Wanted: the bone between knuckle and middle joint of a prosthetic finger, 4,000 a year. Datum: the knuckle pivot; X along the finger, Z to its gripping side, mm.

Both pivots are 3 mm pins, at x 0 and x 38, each 14.9 long between its own head and its screw's, which are 0.8 high. The knuckle is 9.9 wide over its bush flanges, the outer segment 9.6. A drive link, with a head 5.6 wide and a 2.5 × 14 cross pin, pulls at (9, 7.5). When the finger's back is knocked, that pin must be free to move 4 mm forward, 12° downward, against a spring 4 in diameter and 8 long as fitted. The spring is led by a plunger with a 1.9 stem, and starts 3.2 ahead of the pin. A 2 mm thick link runs down the middle, from (4.5, −5.3) to (42, 4.5), and crosses over as the finger bends 90°.

Loads: 550 N at the drive pin, 460 N on each side of the knuckle pin. Neighbouring fingers stand at least 20.5 apart at the knuckles; as they close, their middle joints draw together to 18.2. It meets sweat and rain.

460 N on a 3 mm pin asks for metal: in ears 2.4 mm thick it is 460 / 7.2 = 64 MPa. The shape is a curved, hollow channel, slow to mill, so I cast it in stainless 316, which needs no protection from sweat, and finish it afterwards: the pin holes, the plunger's hole, the ears' inner faces at the knuckle, and the seats of the pins' heads and screws. The casting has 0.5 mm of stock on these faces, since knuckle and pins leave only 0.1 mm of play, less than a casting holds.

The ears stand 10 mm apart inside and 14.8 mm outside. Over the pins' heads that makes 16.5 mm, which leaves 1.7 mm to the next finger when both are closed. Between the joints the body narrows to 12.6 mm, with a 1.8 mm back wall. The back is open at both ends, where knuckle and outer segment turn.

The drive pin runs in a slot 2.7 mm wide, tilted 12° downward, whose rear end takes the pull and whose front end takes the knock. A bridge across the channel backs the spring and guides the plunger in a 2.1 mm hole. Under the bridge a tunnel 3.2 mm wide lets the middle link pass. It cuts right through the back wall as far as x 27, so the sides are tied together by the bridge and the last 5.5 mm of that wall.

The part in CadQuery (millimetres):

```python
"""First segment."""

import math
import cadquery as cq

FIRST_LENGTH = 38
DRIVE_PIN = (9, 7.5)  # where the drive link's cross pin pulls
DRIVE_PIN_D = 2.5
PIN_PLAY = 0.03
PIVOT_D = 3
EAR_IN = 5
EAR_OUT = 7.4
EAR_R = 4.6
WAIST_IN, WAIST_OUT, FIRST_BACK, FIRST_WALL = 4.2, 6.3, -7.8, 1.8
FIRST_WINDOW, FIRST_BACK_SPAN, TUNNEL_HALF, TUNNEL_TOP = (10, 27), (13, 32.5), 1.6, 2.4
YIELD_TILT, YIELD_TRAVEL, YIELD_SLOT = -12, 4, DRIVE_PIN_D + 0.2  # the slot in which a knocked finger folds away from its drive
RETURN_FITTED = 8
PLUNGER_HEAD_H = 0.8
PLUNGER_HOLE = 2.1
CLEVIS_HEAD_R = 2.4


def swung(point, angle, about=(0, 0)):
    c, s = math.cos(math.radians(angle)), math.sin(math.radians(angle))
    return about[0] + c * point[0] - s * point[1], about[1] + s * point[0] + c * point[1]


def bearing_of(a, b):
    return math.degrees(math.atan2(b[1] - a[1], b[0] - a[0]))


def belt(*wheels):
    """The outline of a belt laid anticlockwise round (x, z, r): r is negative at a hollow."""
    runs = []
    for a, b in zip(wheels, wheels[1:] + wheels[:1]):
        way = bearing_of(a, b) - math.degrees(math.asin((b[2] - a[2]) / math.dist(a[:2], b[:2])))
        runs.append((swung((0, -a[2]), way, a), swung((0, -b[2]), way, b)))
    path = cq.Workplane("XZ").moveTo(*runs[0][0])
    for run, following in zip(runs, runs[1:] + runs[:1]):
        path = path.lineTo(*run[1]).tangentArcPoint(following[0], relative=False)
    return path.close()


def outline(height, *corners):
    """A polygon at the given height through (x, y), or (x, y, r) where the corner is rounded."""
    points, ends = [cq.Vector(*c[:2]) for c in corners], []
    for corner, a, p, b in zip(corners, points[-1:] + points, points, points[1:] + points[:1]):
        u, v = (a - p).normalized(), (b - p).normalized()
        back = corner[2] / math.tan(u.getAngle(v) / 2) if len(corner) > 2 else 0
        ends.append((p + u * back, p + v * back))
    path = cq.Workplane("XY", origin=(0, 0, height)).moveTo(ends[0][1].x, ends[0][1].y)
    for start, end in ends[1:] + ends[:1]:
        path = path.lineTo(start.x, start.y)
        if (end - start).Length > 1e-6:
            path = path.tangentArcPoint((end.x, end.y), relative=False)
    return path.close()


def both_sides(*half):
    """Corners for y > 0, and their mirror image on the way back."""
    return (*half, *((c[0], -c[1], *c[2:]) for c in reversed(half)))


SPRING_FROM = CLEVIS_HEAD_R + PLUNGER_HEAD_H


def along_slot(distance, off=0):
    return swung((distance, off), YIELD_TILT, DRIVE_PIN)


def first_plan(height, at_ears, at_waist):
    return outline(height, *both_sides((-8, at_ears), (12, at_ears, 20), (18.5, at_waist, 15), (23.5, at_waist, 12), (28, at_ears, 8), (46, at_ears)))


def first_side():
    return belt((0, 0, EAR_R), (16, FIRST_BACK + 9.5, 10), (29, FIRST_BACK + 7.5, 8), (FIRST_LENGTH, 0, EAR_R), (33, 6.2, -2.8),
                (17, -4, 13.6), (*DRIVE_PIN, 3.2), (2.6, 6.9, -2.4))


def first_tunnel():
    x0, x1 = FIRST_WINDOW
    return (
        cq.Workplane("XY", origin=((x0 + x1) / 2, 0, TUNNEL_TOP))
        .rect(x1 - x0, 2 * TUNNEL_HALF)
        .extrude(-15)
        .edges("|Z")
        .fillet(1)
    )


def yield_slot():
    return belt((*along_slot((YIELD_SLOT - DRIVE_PIN_D - PIN_PLAY) / 2), YIELD_SLOT / 2), (*along_slot(YIELD_TRAVEL), YIELD_SLOT / 2))


def first_form():
    floor = FIRST_BACK + FIRST_WALL
    segment = (
        first_plan(FIRST_BACK, EAR_OUT, WAIST_OUT)
        .extrude(22)
        .edges("<Z")
        .filter(lambda e: abs(e.Center().y) > 1)
        .fillet(3.4)
    )
    segment = (
        segment.cut(first_plan(floor, EAR_IN, WAIST_IN).extrude(22))
        .edges()
        .filter(lambda e: abs(e.Center().z - floor) < 0.01 and abs(e.Center().y) > 1)
        .fillet(1.2)
    )
    for x0, x1 in ((-10, FIRST_BACK_SPAN[0]), (FIRST_BACK_SPAN[1], 50)):
        segment = segment.cut(
            cq.Workplane("XY", origin=((x0 + x1) / 2, 0, 0)).rect(x1 - x0, 2 * EAR_IN).extrude(20, both=True)
        )
    seat = SPRING_FROM + RETURN_FITTED
    bridge = (
        cq.Workplane("XZ")
        .polyline([
            along_slot(seat, 2.4),
            along_slot(seat, -2.6),
            (along_slot(seat, -2.6)[0], floor - 0.5),
            (23.7, floor - 0.5),
            (23.7, along_slot(seat, 2.4)[1]),
        ])
        .close()
        .extrude(WAIST_IN + 0.6, both=True)
    )
    return (
        segment.union(bridge)
        .cut(first_tunnel())
        .intersect(first_side().extrude(10, both=True))
        .cut(yield_slot().extrude(10, both=True))
    )


pivots = (
    cq.Workplane("XZ")
    .pushPoints([(0, 0), (FIRST_LENGTH, 0)])
    .circle(PIVOT_D / 2)
    .extrude(20, both=True)
)

x, z = along_slot(SPRING_FROM + RETURN_FITTED - 1)
way_x, way_z = swung((1, 0), YIELD_TILT)
plunger_hole = (
    cq.Workplane(cq.Plane(origin=(x, 0, z), xDir=(0, 1, 0), normal=(way_x, 0, way_z)))
    .circle(PLUNGER_HOLE / 2)
    .extrude(6)
)

result = first_form().cut(pivots).cut(plunger_hole)
```
